We need the front of a small walking robot's body, which also gives it a face. Measured from the body's underside, two side walls of 4 mm MDF, 19 mm apart inside and 27 mm outside, have notches 13 mm high in their front edges, centred at heights 23.5 and 49.5. Crush ribs in the notches narrow them to 12.65 mm. The bottom plate fills the lowest 4 mm and has an opening 8 mm wide in the middle of its front edge. The top plate starts at 68.3 and stops behind this piece, so the way up is free to a height of 120. A child may push with 10 N at the very top. It's put together dry, by hand, in a kit from a laser-cutting shop that makes 3,000 a year.

Body front and head can be one flat piece, since nothing blocks the way up. That saves a joint just where the child pushes. It is laser-cut from 4 mm MDF like the walls beside it.

The wall fills the 19 mm between the sides, and four fingers 13 mm high reach out to 27 mm, flush with their outer faces. The tab at the bottom is 7.8 mm wide and only locates. All tabs have 0.5 mm lead-ins.

The head is 27 mm wide and rises 36 mm above the shoulders. Its neck is the weak section. With rounded corners it is about 12 mm wide, so 10 N at 34 mm gives 340 N mm / 33 mm³ = 10 MPa, which MDF bears; whether the fingers' grip does needs a test. Eyes and smile are cut through, so the face needs no printing. The pupils stand on the lower rim of the eyes and stay attached.

The part in CadQuery (millimetres):

```python
"""Chest with head, lying flat: Y is the height from the body's underside, and Z = 0 the middle of the board."""

import cadquery as cq

T = 4  # fingers and bottom tab follow the thickness of each batch of board
LEAD_IN = 0.5
MOTOR_FIT = 0.2
LOOSE_TAB = 7.8
CASE_T = 18.8
CASE_NOSE = 11.3
CASE_TOP = 25.7
STRAP_T = 0.5
CAN_L = 20
CAP_L = 4.5
BOSS_L = 2.3
MOTOR_TOP = CASE_TOP + CAN_L + CAP_L + BOSS_L
ROOM_W = CASE_T + MOTOR_FIT
FINGER = 13
ROOM_H = CASE_NOSE + MOTOR_TOP + STRAP_T  # between the body's bottom and top plates, which both bear on the motor inside it
TORSO_W = ROOM_W + 2 * T
SHOULDER = T + ROOM_H
FINGERS_AT = (T + 1.5 * FINGER, T + 3.5 * FINGER)
HEAD_W, HEAD_H, HEAD_R = 27, 36, 8
COLLAR_W, NECK_W, NECK_AT, NECK_R, CHEEK_AT, CHEEK_R = 15.5, 10.5, 2, 1.5, 8.5, 7
EYE_D, EYE_PITCH, EYE_AT, PUPIL_D, PUPIL_DROP = 7, 13, 25, 4, 2
SMILE_W, SMILE_AT, UPPER_LIP, LOWER_LIP = 16, 18, 2.4, 6.5


def both_sides(half):
    """An outline that is symmetric about X = 0, from its right half."""
    return [*half, *[(-x, y) for x, y in reversed(half)]]


def tabs(length, width):
    """A strip along X whose two ends are tabs, with their lead-ins."""
    return cq.Workplane("XY").box(length, width, T).edges("|Z").chamfer(LEAD_IN)


def fingered_wall():
    """The wall, its four fingers, and the tab that locates the bottom."""
    wall = cq.Workplane("XY").box(ROOM_W, ROOM_H, T).translate((0, T + ROOM_H / 2, 0))
    wall = wall.union(tabs(2 * T, LOOSE_TAB).rotate((0, 0, 0), (0, 0, 1), 90).translate((0, T, 0)))
    for at in FINGERS_AT:
        wall = wall.union(tabs(TORSO_W, FINGER).translate((0, at, 0)))
    return wall


half = [(COLLAR_W / 2, SHOULDER), (NECK_W / 2, SHOULDER + NECK_AT), (HEAD_W / 2, SHOULDER + CHEEK_AT), (HEAD_W / 2, SHOULDER + HEAD_H)]
lip = SHOULDER + SMILE_AT

head = cq.Workplane("XY").polyline(both_sides(half)).close().extrude(T / 2, both=True)
for (_, y), radius in zip(half[1:], (NECK_R, CHEEK_R, HEAD_R)):
    head = head.edges("|Z").filter(lambda e: abs(e.Center().y - y) < 0.01).fillet(radius)

eyes = (
    cq.Workplane("XY")
    .pushPoints([(-EYE_PITCH / 2, SHOULDER + EYE_AT), (EYE_PITCH / 2, SHOULDER + EYE_AT)])
    .circle(EYE_D / 2)
    .extrude(T / 2, both=True)
)
pupils = (
    cq.Workplane("XY")
    .pushPoints([(x, SHOULDER + EYE_AT - PUPIL_DROP) for x in (-EYE_PITCH / 2, EYE_PITCH / 2)])
    .circle(PUPIL_D / 2)
    .extrude(T / 2, both=True)
)

smile = (
    cq.Workplane("XY")
    .moveTo(-SMILE_W / 2, lip)
    .threePointArc((0, lip - LOWER_LIP), (SMILE_W / 2, lip))
    .threePointArc((0, lip - UPPER_LIP), (-SMILE_W / 2, lip))
    .close()
    .extrude(T / 2, both=True)
)

result = fingered_wall().union(head).cut(eyes.cut(pupils)).cut(smile)
```
